- Removable top cover for one end of a driverless carrier; the same cover serves the other end, turned round. 80 a year.
- Datum: vehicle centre, x toward the covered end, y across. The cover's top is at z = 600 and its support at z = 598.
- Neighbouring covers' seams: x = 450 at the end; y = ±380 at the sides; a 45° line between those, from (450, ±340) to (410, ±380).
- Inner seam: x = 218 for y within ±110, then straight to (126, ±380).
- Two fixed lift collars, 92 in diameter, rise through it at (390, ±320).
- Support: a ribbed steel plate that can be tapped, with gaps of 76 mm between ribs and a ledge under every seam. The gaps lie within y = ±226; round the collars the plate is whole.
- Load: a kneeling person, 1,000 N on 100 x 100 mm.

A knee over a gap decides the thickness. At 0.1 N/mm² over 76 mm, a 2 mm sheet sees about 108 MPa, taken as a simple strip. 2 mm DC01 bears that, and it also fills the step between support and deck exactly.

The plate is flat, so one laser cut gives the whole outline. Its edges stop 0.5 mm short of each seam, enough for paint and for lifting it out.

The collar holes are 96 mm, which leaves 2 mm all round: the cover never touches the lift guides. Three M3 screws stand round each collar, six in all. Their heads are countersunk 1.4 mm deep, so they lie flush and still leave metal under the cone.

CAD program (build123d, mm):

```python
"""Deck plate. The covered end lies at -x here, opposite to the brief's x."""

import math
from build123d import *

HALF_W = 443
DECK = 600
LEAN = 46  # each side of the vehicle leans in by this much up to the deck
SKIN, SEAM = 2, 0.5  # cover sheet; each cover stops this short of its seam
DECK_W = HALF_W - LEAN
CAP_SEAM = 450
LIP_SEAM = 380
DECK_CUT = 40
SADDLE_X = 218
SADDLE_Y = 110
SADDLE_EDGE = 120
RAIL_Y = 320
POST_X = 390
COLLAR_HOLE = 96
SUNK_CLEAR = {3: 4, 4: 5, 5: 6, 6: 7, 8: 9}
UP = (0, 0, 1)
REAR = (1, 0, 0)
HERE = Location()
CUT = Mode.SUBTRACT


def at(point, way=UP):
    """A place whose z points along way; on a wall its y points up."""
    across = Vector(UP).cross(Vector(way))
    return Location(Plane(point, x_dir=across if across.length > 1e-6 else REAR, z_dir=way))


def within(parents, places, lift=0):
    return [parent * place * Pos(0, 0, lift) for parent in parents for place in places]


def on_deck(points, z=DECK):
    return [at((x, y, z)) for x, y in points]


DECK_SCREWS = on_deck([(-POST_X + x, side * (RAIL_Y + y)) for side in (-1, 1) for x, y in ((-38, -38), (38, -38), (38, 38))])


def rods(places, d, z0, z1, mode=Mode.ADD):
    with Locations(*within([HERE], places, z0)):
        Cylinder(d / 2, z1 - z0, align=(Align.CENTER, Align.CENTER, Align.MIN), mode=mode)


def holes(places, d, depth):
    rods(places, d, -depth, 0, CUT)


def sunk_head(size):
    return 2.24 * size + 0.08


def countersinks(places, size, depth):
    """Holes for ISO 10642 screws whose heads lie flush at the places."""
    head, d = sunk_head(size), SUNK_CLEAR[size]
    holes(places, d, depth)
    with Locations(*places):
        Cone(d / 2, head / 2, (head - d) / 2, align=(Align.CENTER, Align.CENTER, Align.MAX), mode=CUT)


def folded(walls, out, t, r=None, seam=0):
    """Sheet metal from the sharp-cornered outlines of its walls on one face of the sheet; out points off that face of the first wall.

    Each wall is bent, with inside radius r, from the first earlier wall that shares an edge with it. Other shared edges stay open as corner seams,
    free edges are set back by seam, and a bend that ends within an edge gets a relief.
    """
    r = r or t
    walls = [[Vector(p) for p in wall] for wall in walls]
    sides = lambda wall: list(zip(wall, wall[1:] + wall[:1]))
    same = lambda e, f: (e[0] - f[1]).length + (e[1] - f[0]).length < 1e-6
    normal = lambda wall: sum((a.cross(b) for a, b in sides(wall)), Vector()).normalized()
    if normal(walls[0]).dot(Vector(out)) < 0:
        walls[0].reverse()
    parent = {}
    for k, wall in list(enumerate(walls))[1:]:
        parent[k] = next(j for j in range(k) if any(same(e, f) or same(e[::-1], f) for e in sides(wall) for f in sides(walls[j])))
        if not any(same(e, f) for e in sides(wall) for f in sides(walls[parent[k]])):
            wall.reverse()
    normals = [normal(wall) for wall in walls]

    def edge_of(k, edge):
        """Direction, inward direction, set-back, and the wall that is bent from this edge with the bend's angle."""
        way = (edge[1] - edge[0]).normalized()
        inward = normals[k].cross(way)
        for j, other in enumerate(walls):
            if any(same(edge, f) for f in sides(other)):
                angle = math.atan2(normals[k].cross(normals[j]).dot(way), normals[k].dot(normals[j]))
                if parent.get(k) == j or parent.get(j) == k:
                    return way, inward, (r + t * (angle > 0)) * abs(math.tan(angle / 2)), (j, angle)
                return way, inward, t * abs(math.tan(angle / 2)) + 0.2, None
        return way, inward, seam, None

    solids, tangents = [], {}
    for k, wall in enumerate(walls):
        edges, corners = [edge_of(k, edge) for edge in sides(wall)], []
        for p, (u, m, a, bent), (_, n, b, _) in zip(wall, edges[-1:] + edges, edges):
            c = m.dot(n)
            if c < 0.9999:
                corners.append([p + (m * (a - b * c) + n * (b - a * c)) / (1 - c * c)])
            else:
                first, last, deep = p - u * t * (not bent), p + u * t * bool(bent), m * (max(a, b) + t)
                corners.append([first + m * a, first + deep, last + deep, last + m * b])
        solids.append(Solid.extrude(Face(Wire.make_polygon([p for corner in corners for p in corner])), -normals[k] * t))
        for i, (way, _, _, bent) in enumerate(edges):
            if bent:
                key = tuple(round(v, 3) for v in wall[i] + wall[(i + 1) % len(wall)])
                tangents.setdefault(key, []).append((k, way, bent[1], corners[i][-1], corners[(i + 1) % len(wall)][0]))
    for (k, way, angle, a, b), (_, _, _, c, d) in tangents.values():
        a, b, n = a + way * max((d - a).dot(way), 0), b + way * min((c - b).dot(way), 0), normals[k]
        axis = Axis(a - n * (r + t) if angle > 0 else a + n * r, way if angle > 0 else -way)
        solids.append(Solid.revolve(Face(Wire.make_polygon([a, b, b - n * t, a - n * t])), abs(math.degrees(angle)), axis))
    add(solids[0].fuse(*solids[1:]).clean() if solids[1:] else solids[0])


def across(wall, side):
    """A wall of the left side, on the left (-1) or mirrored to the right (1)."""
    return [(x, -side * y, z) for x, y, z in wall]


def saddle_at(y):
    return SADDLE_EDGE + (SADDLE_X - SADDLE_EDGE) * (DECK_W - y) / (DECK_W - SADDLE_Y)


half = [(-CAP_SEAM, DECK_CUT - LIP_SEAM, DECK), (DECK_CUT - CAP_SEAM, -LIP_SEAM, DECK), (-saddle_at(LIP_SEAM), -LIP_SEAM, DECK), (-SADDLE_X, -SADDLE_Y, DECK)]
with BuildPart() as plate:
    folded([half + across(half, 1)[::-1]], UP, SKIN, seam=SEAM)
    holes(on_deck([(-POST_X, -RAIL_Y), (-POST_X, RAIL_Y)]), COLLAR_HOLE, SKIN)
    countersinks(DECK_SCREWS, 3, SKIN)

result = plate.part
```
